Design the pipe that spans from a wall fitting to a shower head's fitting, 40,000 a year. With the tile face and inlet axis as datum, it starts 2 mm out, square to the wall, and ends 225.1 mm out and 24.6 mm down, pointing 25 degrees from vertical and away from the wall. It is 25 mm outside, flush with both fittings' collars, and a plate with a 25.15 mm bore slides over its first stretch. The fittings' spigots are 22.4 mm across, 12 mm long at the wall and 5.5 mm at the head; the joints to them must be permanent and watertight. The pipe carries drinking water at 60 °C and up to 10 bar, tested at 16 bar, and a 100 N downward pull acts 230 mm from the tile. It is in full view, must show no seam and should be light.

A single bend in drawn brass tube gives a smooth pipe without a joint along its length. The wall is 1.5 mm.

The end position fixes how bend radius and straight leg share the drop. A 32 mm radius through 65 degrees leaves 6.7 mm of straight tube, enough for a 6 mm socket; a 34 mm radius would leave only 5.5 mm. The outer fibre stretches 12.5 / 32 = 39%, so the tube is annealed C260, bent over a mandrel and trimmed afterwards. The outer wall thins to about 1.1 mm, where 16 bar gives roughly 16 MPa.

Both ends are reamed to 22.5 mm, which leaves 0.05 mm all round the spigots for silver brazing, and each socket is 0.5 mm deeper than its spigot. Reaming leaves a 1.25 mm wall. Just past the wall-end spigot, the pull gives 21.6 Nm / 528 mm³ = 41 MPa, against a yield near 100 MPa. A small chamfer at each mouth leads the spigot in. Chrome plating finishes the outside.

The part in CadQuery (millimetres):

```python
"""Arm tube. The origin is on the inlet axis at the tube's wall end, 2 mm out from the tile; -Y leads into the room, Z up."""

from math import cos, radians, sin
import cadquery as cq

REACH = 230                 # wall to outlet centre
DROP = 35                   # tube axis to outlet centre
BEND_ANGLE = 65             # the outlet points 25 degrees from the vertical
BEND_R = 32                 # leaves a straight leg longer than the outlet's socket
TUBE_D = 25                 # flush with the fittings' collars
TUBE_WALL = 1.5
SOCKET_D = 22.5             # reamed for the brazed laps
SOCKET_CHAMFER = 0.3
OUTLET_L = 10.5             # sealing face to shoulder: the head's washer stops its nut
OUTLET_COLLAR = 1           # dressed flush with the tube after brazing
OUTLET_SPIGOT = 5.5
INLET_COLLAR = 2
INLET_SPIGOT = 12
SOCKET_SPARE = 0.5          # room under each spigot
BEND = radians(BEND_ANGLE)
LEG = (DROP - BEND_R * (1 - cos(BEND))) / sin(BEND)     # end of the bend to the sealing face
RUN = REACH - BEND_R * sin(BEND) - LEG * cos(BEND)      # wall to the start of the bend
TUBE_RUN = RUN - INLET_COLLAR
TUBE_LEG = LEG - OUTLET_L - OUTLET_COLLAR
LEG_WAY = cq.Vector(0, -cos(BEND), -sin(BEND))
TUBE_END = cq.Vector(0, -TUBE_RUN - BEND_R * sin(BEND), -BEND_R * (1 - cos(BEND))) + LEG_WAY * TUBE_LEG

path = (
    cq.Workplane("YZ")
    .moveTo(0, 0)
    .lineTo(-TUBE_RUN, 0)
    .threePointArc(
        (-TUBE_RUN - BEND_R * sin(BEND / 2), -BEND_R * (1 - cos(BEND / 2))),
        (-TUBE_RUN - BEND_R * sin(BEND), -BEND_R * (1 - cos(BEND))),
    )
    .lineTo(TUBE_END.y, TUBE_END.z)
)
tube = cq.Workplane("XZ").circle(TUBE_D / 2).circle(TUBE_D / 2 - TUBE_WALL).sweep(path)

outlet = cq.Plane(origin=TUBE_END, xDir=(1, 0, 0), normal=LEG_WAY)
for mouth, spigot in (("ZX", INLET_SPIGOT), (outlet, OUTLET_SPIGOT)):
    tube = (
        tube.copyWorkplane(cq.Workplane(mouth))
        .pushPoints([(0, 0)])
        .cskHole(SOCKET_D, SOCKET_D + 2 * SOCKET_CHAMFER, 90, depth=spigot + SOCKET_SPARE)
    )

result = tube
```
